- A handwheel turns this part to tension a grinder's belt. It screws through a swivelling nut and pushes the motor seat away through a spring.
- Datum: the swivel axis, with distances along the part's own axis. The nut is a 35 mm round with an M14 x 2 thread across it.
- On the seat's side follow an M14 nut, 13 mm high, whose far face is at 90 mm; a spring of 16.8 mm bore, up to 170; a washer; and a block with a 14.25 mm hole, up to 194.5. Another 13 mm nut starts 4 mm beyond the block. An M5 set screw in each of these two nuts grips the thread, so that they turn with the part.
- On the other side sits a bought handwheel with a 12 mm bore and a 26 mm hub, held by a 4 mm cross pin 7 mm from the hub's inner face.
- From this position it screws 37 mm further in and 53 mm out.
- Thrust 270 N. The setting must stay put under vibration.
- Dry, with grit; 400 a year.

Turned from C45 bar and zinc plated, 332.5 mm long.

The wheel's 12 mm bore needs a shoulder to sit against, and M14 gives one. At the thread's root of about 105 mm2, 270 N is only 2.6 MPa. With a pitch of 2 mm the thread climbs at 2.9 degrees. That is well under the friction angle of 8.5 degrees at a coefficient of 0.15, so at rest the spring can't turn the spindle back. Vibration can still make the thread creep, and as drawn nothing on the spindle or its nut prevents that. With no friction left in the thread, the spring would turn it back with 270 x 2 / (2 x 3.14) = 86 N mm. Before they are made, the swivel nut must therefore get an M6 x 10 set screw with a nylon tip, along the swivel axis from its free end, that presses on the thread. Before the spring and the block go on, whose friction would be felt as well, it is turned in until the spindle drags in the nut with 200 N mm, over twice what the spring can give, and medium thread locker keeps it there. The tip runs on the plain thread, so the spindle needs no flat or groove for it.

The thread runs over the whole 305.5 mm from the shoulder to the far end. The swivel nut needs 90 mm of travel, and both it and the first 13 mm nut are screwed on from the far end. The spring and the block slide over the crests.

The shoulder lies 92 mm from the swivel axis. Screwed fully in, the wheel's hub still stands 92 - 37 - 17.5 = 37.5 mm off the nut, which leaves room for fingers. The wheel seat is 11.96 mm in diameter and 27 long, with the 4 mm pin hole 7 mm from the shoulder. The far end stands 2 mm out of the last nut.

The part in OpenSCAD (millimetres):

```openscad
// Spindle.

$fn = 96;

POST_Y = 13;
POST_Z = 148;
TILT_Y = 180;
TILT_Z = 224;
TILT_T = 22;
SPINDLE_REACH = norm([TILT_Z - POST_Z, TILT_Y - POST_Y]);
SPINDLE_D = 14;
SPINDLE_NUT_H = 13;
TENSION_GAP = 4;
SPINDLE_END = SPINDLE_REACH + TILT_T / 2 + TENSION_GAP + SPINDLE_NUT_H + 2;
WHEEL_AT = 92;
WHEEL_HUB = 26;
WHEEL_BORE = 12;
WHEEL_PIN = 7;

start = -WHEEL_AT - WHEEL_HUB - 1;
r = WHEEL_BORE / 2 - 0.02;
crest = SPINDLE_D / 2;

module spindle() {
    difference() {
        rotate_extrude()
            polygon([
                [0, start],
                [r - 0.8, start],
                [r, start + 0.8],
                [r, -WHEEL_AT],
                [crest, -WHEEL_AT],
                [crest, SPINDLE_END - 1.5],
                [crest - 1.5, SPINDLE_END],
                [0, SPINDLE_END]
            ]);
        translate([0, 0, -WHEEL_AT - WHEEL_PIN])
            rotate([90, 0, 0])
                cylinder(d = 4, h = 20, center = true);
    }
}

spindle();
```
